One shaft crosses a robot's camera head and tilts a pod at each end. Positions run along it from the head's middle, positive to the right.

- Bearings with 25 mm bores at -51.5 to -44.5 and 46 to 53. A spring pushes the left one inward.
- A worm wheel between them, 25 mm bore, 28 to 46, with a 5 mm keyway.
- Lip seals for 25 mm at 73 both ways.
- Pod hubs: 22 mm bore from 83 to 95.5 both ways, 3 mm keyways, each kept on by an M4 screw at 88.5 opposite the key. From 78 to 83 a 25.1 mm socket takes a 22.5 x 1.5 O-ring.
- Five 2.5 mm leads with plugs 10 mm across enter near -32 and leave at both ends. A split nylon bush, 7 mm long, is pressed into the port after the plugs and guards the leads from its edge.
- With the pods level, the wheel's keyway is on top, the pods' keyways face forward and the leads enter from behind.
- Peak torque 10 N·m; 120 N on a pod, 124 mm out.
- Rain at the ends; 100 a year.

The leads set the size, not the load. A 10 mm plug and a 2.5 mm lead side by side pass a 14 mm bore and port. With 120 N on a pod, the 25 mm section at the bearing sees 9 N·m and under 7 MPa.

I turn it from stainless 303 bar, drilled 14 mm from both ends, since rain reaches it outside both lip seals, and grind the seats so that bearings and wheel slide on.

The middle is raised to 28.5 mm between -44.5 and 28. Its left edge stops one bearing and its right edge the wheel, so the spring clamps the whole row. It also keeps 7 mm of wall round the port at -32.

At 83 mm each end steps from 25 to 22 mm, which stops the hubs. The 4 mm wall left there holds nearly six turns of M4 thread. Just inboard, a groove 22.7 mm across and 2 mm wide squeezes the O-ring by a fifth.

The model, in OpenSCAD:

```openscad
// Tilt shaft, along z from the head's middle, positive to the right; with the pods level, +x is forward and +y up. Hollow, for the pods' cables. Wheel and bearings slide on, h5. The wheel's key is on +y, the pods' keys on +x, the cable port on -x.

$fn = 96;
eps = 0.1;

B6805 = [25, 37, 7];
LEAD_IN = 0.5;
SLIP = 0.02;
CASE = [146, 160];
TILT_BEARING_Z = 20;
SPRING_ROOM = 1.5;
SHOULDER_D = 28.5;
GEAR_W = 12;
GEAR_Z = 33;
GEAR_KEY = [5, 3, 2.3];
GEAR_KEY_L = 10;
SHAFT_L = 191;
SHAFT_BORE = 14;
SHAFT_END = 22;
SHAFT_PORT = [-32, 14];  // port: place, diameter; it passes the leads' plugs
POD_KEY = [3, 1.8, 1.4];
POD_KEY_L = 10;
POD_KEY_X = 89;
SHOULDER_EDGE = 0.3;
POD_X = 124;
POD_W = 92;
POD_WALL = 3.5;
POD_HUB_L = 14;
POD_SEAT = POD_X - POD_W / 2;
POD_SOCKET = [25.1, 5];
POD_GROOVE = [22.7, 2];
POD_STOP = POD_SEAT + POD_SOCKET[1];
POD_RING_X = POD_SEAT + POD_SOCKET[1] / 2;
SIDES = [-1, 1];

// A plain hole from a shaft's -x side to its axis.
module hole(shaft_d, z, d) {
    translate([0, 0, z])
        rotate([0, -90, 0])
            cylinder(d = d, h = shaft_d / 2 + eps);
}

// A body of revolution about z, from [diameter, z] points.
module turned(points) {
    rotate_extrude()
        polygon([for (p = points) [p[0] / 2, p[1]]]);
}

// A round-ended seat in one side of a shaft along z; side is its angle from +x.
module key_seat(key, shaft_d, z, length, side = 90) {
    rotate([0, 0, side])
        translate([shaft_d / 2 - key[1], 0, z])
            rotate([0, 90, 0])
                linear_extrude(key[0])
                    hull()
                        for (s = SIDES)
                            translate([s * (length - key[0]) / 2, 0])
                                circle(d = key[0]);
}

// Along the tilt shaft: the left bearing's shoulder, and the wheel's.
half = CASE[0] / 2;
left = TILT_BEARING_Z + SPRING_ROOM + B6805[2] - half;
right = half - GEAR_Z - GEAR_W;

// On the shaft's -x side, where a screw through each hub keeps its pod on.
pod_screw = POD_SEAT + POD_WALL + POD_HUB_L / 2;

d = B6805[0] - SLIP / 2;
stub = SHAFT_END - SLIP;
c = LEAD_IN;
edge = SHOULDER_EDGE;
end = SHAFT_L / 2;
near = POD_RING_X - POD_GROOVE[1] / 2;
far = POD_RING_X + POD_GROOVE[1] / 2;
tip = [
    [d, near], [POD_GROOVE[0], near], [POD_GROOVE[0], far], [d, far],
    [d, POD_STOP - edge], [d - 2 * edge, POD_STOP], [stub, POD_STOP],
    [stub, end - c], [stub - 2 * c, end], [SHAFT_BORE, end]
];

difference() {
    turned(concat(
        [for (i = [len(tip) - 1 : -1 : 0]) [tip[i][0], -tip[i][1]]],
        [[d, left], [SHOULDER_D, left], [SHOULDER_D, right], [d, right]],
        tip
    ));
    key_seat(GEAR_KEY, B6805[0], right + GEAR_W / 2, GEAR_KEY_L);
    for (s = SIDES) {
        key_seat(POD_KEY, SHAFT_END, s * POD_KEY_X, POD_KEY_L, side = 0);
        hole(SHAFT_END, s * pod_screw, 4);
    }
    hole(SHOULDER_D, SHAFT_PORT[0], SHAFT_PORT[1]);
}
```
